Design the arm's half of a screw lock on a folding drone arm. All distances run along the arm from its hinge.

- It sits on a 30 mm tube, which may be drilled. The hinge knuckle ends at 50, and another clamp begins at 178.
- With the arm level, a fixed half-round stub fills everything above a plane 5 mm under the tube's axis, from 75 to 131. When the arm folds, the stub must come free.
- The stub's thread is 40 mm, 4 mm pitch, three starts, square, right-hand. Continued to the arm's underside, its grooves centre on multiples of 4 mm.
- A hand-turned sleeve, bore 37.3 mm, joins both halves. It parks at 136 to 178 and is home at 88 to 130, tight on the stub's collar, whose face is at 88.

A hard landing tries to drop the arm with 30 N m. Spray and grit get in. Yearly need: 400.

The sleeve needs a full thread to park on and a half thread beside the stub, and both must follow one helix. So I turn and thread one piece of 6061-T6, then mill part of it away and hard-anodise it against grit.

It runs from 50 to 160 mm, with a 30.2 mm bore that leaves room for adhesive on the tube. From 134 outward it stays a full ring, which gives the parked sleeve 24 mm of thread. Inward of that, everything above a plane 5.4 mm under the axis is removed, 0.4 mm clear of the stub.

The thread starts at 93. Its grooves are 1.5 mm deep and leave a 3.4 mm wall. Nearer the hinge the outside drops to 36.6 mm. A 42 mm ledge ends at 87.5, so the sleeve tightens on the stub's collar alone.

With the sleeve home, 30 N m over 109 mm pulls the halves apart with about 275 N. A 3.1 mm hole at 67 takes a pin into the tube, which keeps the thread in step.

The model, in CadQuery:

```python
"""Thread cradle. z runs out along the arm from its hinge, and +x is the arm's underside."""

import math
import cadquery as cq

KNUCKLE_END = 50
LOCK_D = 40
LOCK_PITCH = 4
LOCK_STARTS = 3
LOCK_GROOVE = 2.15
LOCK_DEPTH = 1.5
LOCK_LEAD = LOCK_STARTS * LOCK_PITCH
LOCK_NECK, LOCK_SPLIT = 36.6, 5  # the thread's two halves part this far under the arm's axis
LEDGE_D, LEDGE, CRADLE_THREAD, CRADLE_RING, CRADLE_END = 42, (83.5, 87.5), 93, 134, 160
CRADLE_PIN = 67
TUBE_D = 30


def turned(profile):
    """A section of (diameter, z) points, revolved about z."""
    points = [(d / 2, z) for d, z in profile]
    return cq.Workplane("XZ").polyline(points).close().revolve(360, (0, 0, 0), (0, 1, 0))


def lock_groove(body, d0, d1, z0, z1):
    """Cuts the lock thread's grooves between two diameters; on +x one lies at every pitch."""
    path = cq.Workplane(obj=cq.Wire.makeHelix(LOCK_LEAD, LOCK_LEAD, (d0 + d1) / 4))
    turn = (
        cq.Workplane("XZ")
        .center((d0 + d1) / 4, 0)
        .rect((d1 - d0) / 2, LOCK_GROOVE)
        .sweep(path, isFrenet=True)
    )
    for k in range(math.floor(z0 / LOCK_PITCH) - LOCK_STARTS, math.ceil(z1 / LOCK_PITCH) + 1):
        body = body.cut(turn.translate((0, 0, k * LOCK_PITCH)))
    return body


SEAT_D, TUBE_PIN_HOLE = TUBE_D + 0.2, 3.1  # both with their bond line
CRADLE_PROFILE = [(LOCK_NECK, KNUCKLE_END), (LOCK_NECK, LEDGE[0]), (LEDGE_D, LEDGE[0]), (LEDGE_D, LEDGE[1]), (LOCK_NECK, LEDGE[1]), (LOCK_NECK, CRADLE_THREAD), (LOCK_D, CRADLE_THREAD), (LOCK_D, CRADLE_END - 1), (LOCK_D - 2, CRADLE_END)]
CRADLE_SPLIT = LOCK_SPLIT + 0.4


def make_cradle():
    cradle = turned([(SEAT_D, CRADLE_THREAD), *CRADLE_PROFILE[6:], (SEAT_D, CRADLE_END)])
    cradle = lock_groove(cradle, LOCK_D - 2 * LOCK_DEPTH, LOCK_D + 1, CRADLE_THREAD, CRADLE_END)
    cradle = cradle.union(turned([(SEAT_D, KNUCKLE_END), *CRADLE_PROFILE[:6], (SEAT_D, CRADLE_THREAD)]))

    # the stub takes this half's place
    stub = cq.Workplane("XY", origin=(-LEDGE_D, -LEDGE_D, KNUCKLE_END)).box(
        LEDGE_D + CRADLE_SPLIT, 2 * LEDGE_D, CRADLE_RING - KNUCKLE_END, centered=False
    )
    cradle = cradle.cut(stub)

    # a pin keys it to the tube
    pin_hole = (
        cq.Workplane("YZ", origin=(LOCK_NECK / 2, 0, CRADLE_PIN))
        .circle(TUBE_PIN_HOLE / 2)
        .extrude(-5)
    )
    return cradle.cut(pin_hole)


result = make_cradle()
```
